Listeners tune a portable radio with this large dial, turned by the fingertips through 180 degrees, and must see the cream plate below through its rim. From its axis and underside: the shaft is 6.35 mm with a flat that leaves 5.55 mm, and ends 10 mm up; a spring ring 3 mm wide, made to squeeze a 9.5 mm hub, is to close the dial's grip on the shaft; and a brass cap, 35 mm outside and 0.46 mm thick with a skirt 6.5 mm deep, crowns it with its top 14 mm up. The fixed index on the plate begins 36.5 mm from the axis. It must pull off by hand for service, and 10,000 are made a year.

Seeing the plate through the rim calls for clear acrylic, moulded in one piece.

The rim is 70 mm across, which stops 1.5 mm short of the index, and 3 mm thick. Twenty-four engraved lines, one every 15 degrees, go all round it, and thirteen of them come to the index as the dial turns through its 180 degrees. The middle rises to a ledge at 7.4 mm and a 34 mm spigot, 0.05 mm a side smaller than the cap's inside, so the cap's skirt hides the joint.

Underneath, the middle is cored out to avoid a thick lump, and a 9.5 mm hub is left standing for the ring. A 1.6 mm slit divides the hub so that the ring can close it. The flatted socket is 0.04 mm under the shaft's size at its inner end and widens toward the mouth, which helps moulding and lets the dial push on and pull off.

The model, in FreeCAD:

```python
"""Dial."""

import math

import FreeCAD as App
import Part
from FreeCAD import Vector

DECK_Z = 84
PLATE_T = 2
DIAL_D = 70
DIAL_H = 14
CAP_D = 35
CAP_T = 0.46
KNOB_Z, HUB_D = DECK_Z + PLATE_T + 1, 9.5
SHAFT, SHAFT_FLAT, SHAFT_TOP = 6.35, 5.55, KNOB_Z + 10  # 1/4 inch flatted control shaft
DRAFT = 0.6
SPREAD = 2 * math.tan(math.radians(DRAFT))  # growth in width per mm of drafted depth


def flatted(z, play=0):
    """The outline of the flatted shaft, at the given height."""
    radius = (SHAFT + play) / 2
    x = SHAFT_FLAT + play / 2 - SHAFT / 2
    y = math.sqrt(radius**2 - x**2)
    start, end = Vector(x, y, z), Vector(x, -y, z)
    arc = Part.Arc(start, Vector(-radius, 0, z), end)
    return Part.Wire([arc.toShape(), Part.LineSegment(end, start).toShape()])


def push_on(body, hollow, roof):
    """Cores a knob out and gives it a slit hub, which a spring ring closes on the flatted shaft."""
    core = Part.makeCone(hollow / 2, hollow / 2 - roof * math.tan(math.radians(3)), roof)
    hub = Part.makeCone(HUB_D / 2, (HUB_D + SPREAD * roof) / 2, roof)

    # Both sockets are open downward and widen towards the mouth
    floor = SHAFT_TOP - KNOB_Z
    mouth = flatted(0, -0.04 + SPREAD * floor)
    bore = Part.makeLoft([mouth, flatted(floor, -0.04)], True, True)

    depth = roof - 0.5
    x, y = 1.6 / 2, (HUB_D + 1) / 2
    grow = SPREAD * depth / 2
    # The wedge narrows along Y, so it is stood up along Z
    slit = Part.makeWedge(
        -x - grow, 0, -y - grow, -y, -x,
        x + grow, depth, y + grow, y, x,
    ).rotated(Vector(0, 0, 0), Vector(1, 0, 0), 90)
    return body.cut(core).fuse(hub).cut(bore).cut(slit).removeSplitter()


CAP_SKIRT = 6.5

seat, r = DIAL_H - CAP_SKIRT - 0.1, CAP_D / 2 - CAP_T - 0.05
profile = [
    (0, 0),
    (DIAL_D / 2, 0),
    (DIAL_D / 2 - 0.5, 3),
    (CAP_D / 2 + 1.5, 3),
    (CAP_D / 2 + 0.5, seat),
    (r, seat),
    (r, seat + 2.5),
    (r - 1.3, seat + 3.8),
    (0, seat + 5),
    (0, 0),
]
outline = Part.makePolygon([Vector(x, 0, z) for x, z in profile])
body = Part.Face(outline).revolve(Vector(0, 0, 0), Vector(0, 0, 1), 360)

mark = Part.makeBox(5, 0.6, 0.3, Vector(30 - 5 / 2, -0.6 / 2, 3 - 0.3))
marks = [mark.rotated(Vector(0, 0, 0), Vector(0, 0, 1), i * 360 / 24) for i in range(24)]

result = push_on(body.cut(marks), CAP_D - 5, seat + 2)
Part.show(result)
```
